The last gear of a small hobby gear motor, which also has to carry the road wheel outside the case. Heights run outward from the case's split face.

- Shaft end to the common TT pattern: 5.4 mm across, 3.7 over two flats, 8.5 long, ending at 20.7.
- A 2.2 x 7 tapping screw enters the end by 5.4 mm and keeps the wheel on.
- Driven by a 15-tooth pinion, module 0.5, 20°, shift +0.2, on an axis 11.25 mm away, heights 4.7 to 8.05. Ratio 2 to 1.
- The case wall spans 8.2 to 10.1 with a 5.6 mm bearing hole.
- A fixed 2 mm steel pin comes up along the axis to 13.5. It is only pushed into its seat and must not work out.
- Another gear turns on that pin up to 5.2.
- Load: 0.75 N at height 19.2, and 0.04 N m with the wheel held.
- 200,000 a year.

Making gear and shaft in one acetal moulding saves a joint that would have to carry the full 0.04 N m. Torsion in the flatted part is only about 3 MPa.

The gear has 30 teeth, with a shift of -0.2 to suit its pinion, and 2.4 mm of face from 5.3 to 7.7. Above it an 8 mm shoulder runs against the case wall with 0.15 mm of play, so the teeth never rub there.

The shaft turns in the case wall and, inside, on the steel pin, which passes right through the bearing's height. The 2.2 mm bore ends at 13.8, just 0.3 mm beyond the pin's tip, so the pin can't leave its seat. From there a 1.8 mm pilot runs to the end for the wheel's screw.

The flats have 0.6° of draft so that the part leaves the mould. This makes the tip 0.18 mm smaller than the root. Its edge is chamfered to find the wheel.

The model, in CadQuery:

```python
"""Output gear."""

import math
import cadquery as cq

DRAFT = 0.6
SMALL_EDGE = 0.3  # lead-ins and broken edges
TRACK = 72
SHAFT_INSET = 1.5
PIN_D = 2
AXLE_PIN_L = 22  # hardened: with the output gear it bears the wheel's load
PIN_Z = -8.5
SHAFT_D = 5.4
SHAFT_FLATS = 3.7
SHAFT_FLAT_L = 8.5
SHAFT_PILOT = 1.8
BEARING_PLAY = 0.2
MODULE = 0.5
PRESSURE = 20
DEDENDUM = 1.4
THINNING = 0.05
WHEEL = (30, -0.2, 1)
GEAR_BORE = PIN_D + BEARING_PLAY
STACK_TOP = 8.05
OUTPUT_Z, OUTPUT_WHEEL_TOP, THRUST_D = 5.3, 7.7, 8
OUTPUT_BORE_TOP = PIN_Z + AXLE_PIN_L + SMALL_EDGE  # the bore's end keeps the axle pin in its seat
MOTOR_Y = 16.8
SHAFT_END = TRACK / 2 - MOTOR_Y + SHAFT_INSET


def polar(r, degrees):
    return r * math.cos(math.radians(degrees)), r * math.sin(math.radians(degrees))


def flatted(d, flats, z):
    """A circle with two flats: the section of the output shaft's end."""
    r, y = d / 2, flats / 2
    x = math.sqrt(r**2 - y**2)
    return (
        cq.Workplane("XY", origin=(0, 0, z))
        .moveTo(-x, -y)
        .lineTo(x, -y)
        .threePointArc((r, 0), (x, y))
        .lineTo(-x, y)
        .threePointArc((-r, 0), (-x, -y))
        .close()
    )


def rod(d, low, high):
    """A round boss along z."""
    return cq.Workplane("XY", origin=(0, 0, low)).circle(d / 2).extrude(high - low)


def half_tooth(gear, r):
    """Half the angle, in degrees, that an involute tooth takes up at this radius."""
    teeth, shift, _ = gear
    alpha = math.radians(PRESSURE)
    there = math.acos(min(1, MODULE * teeth / 2 * math.cos(alpha) / r))
    at_pitch = (math.pi / 2 + 2 * shift * math.tan(alpha) - THINNING / MODULE) / teeth
    return math.degrees(at_pitch + math.tan(alpha) - alpha - math.tan(there) + there)


def tip_radius(gear):
    teeth, shift, addendum = gear
    return MODULE * (teeth / 2 + shift + addendum)


def spur(gear, low, high):
    """An involute spur gear between two heights, with a tooth on +x."""
    teeth, shift, _ = gear
    root, tip = MODULE * (teeth / 2 - DEDENDUM + shift), tip_radius(gear)
    start = MODULE * teeth / 2 * math.cos(math.radians(PRESSURE))
    radii, foot = [start + (tip - start) * k for k in (0, 0.12, 0.35, 0.65, 1)], half_tooth(gear, start)
    outline = cq.Workplane("XY", origin=(0, 0, low)).moveTo(*polar(root, -foot))
    for k in range(teeth):
        turn = 360 * k / teeth
        rising = [polar(r, turn - half_tooth(gear, r)) for r in radii]
        falling = [polar(r, turn + half_tooth(gear, r)) for r in reversed(radii)]
        outline = (
            outline.lineTo(*rising[0])
            .spline(rising[1:], includeCurrent=True)
            .threePointArc(polar(tip, turn), falling[0])
            .spline(falling[1:], includeCurrent=True)
            .lineTo(*polar(root, turn + foot))
            .threePointArc(polar(root, turn + 180 / teeth), polar(root, turn + 360 / teeth - foot))
        )
    return outline.close().extrude(high - low)


shaft_end = (
    flatted(SHAFT_D, SHAFT_FLATS, SHAFT_END - SHAFT_FLAT_L)
    .extrude(SHAFT_FLAT_L, taper=DRAFT)
    .faces(">Z")
    .edges()
    .chamfer(SMALL_EDGE)
)

# The axle pin's bore with its lead-in, and the drafted pilot hole above it
pilot_foot = SHAFT_PILOT / 2 - (SHAFT_END - OUTPUT_BORE_TOP) * math.tan(math.radians(DRAFT))
bore = (
    cq.Workplane("XZ")
    .polyline(
        [
            (0, OUTPUT_Z),
            (GEAR_BORE / 2 + SMALL_EDGE, OUTPUT_Z),
            (GEAR_BORE / 2, OUTPUT_Z + SMALL_EDGE),
            (GEAR_BORE / 2, OUTPUT_BORE_TOP),
            (pilot_foot, OUTPUT_BORE_TOP),
            (SHAFT_PILOT / 2, SHAFT_END),
            (0, SHAFT_END),
        ]
    )
    .close()
    .revolve(360, (0, 0), (0, 1))
)

result = (
    spur(WHEEL, OUTPUT_Z, OUTPUT_WHEEL_TOP)
    .union(rod(THRUST_D, OUTPUT_WHEEL_TOP, STACK_TOP))
    .union(rod(SHAFT_D, STACK_TOP, SHAFT_END - SHAFT_FLAT_L))
    .union(shaft_end)
    .cut(bore)
)
```
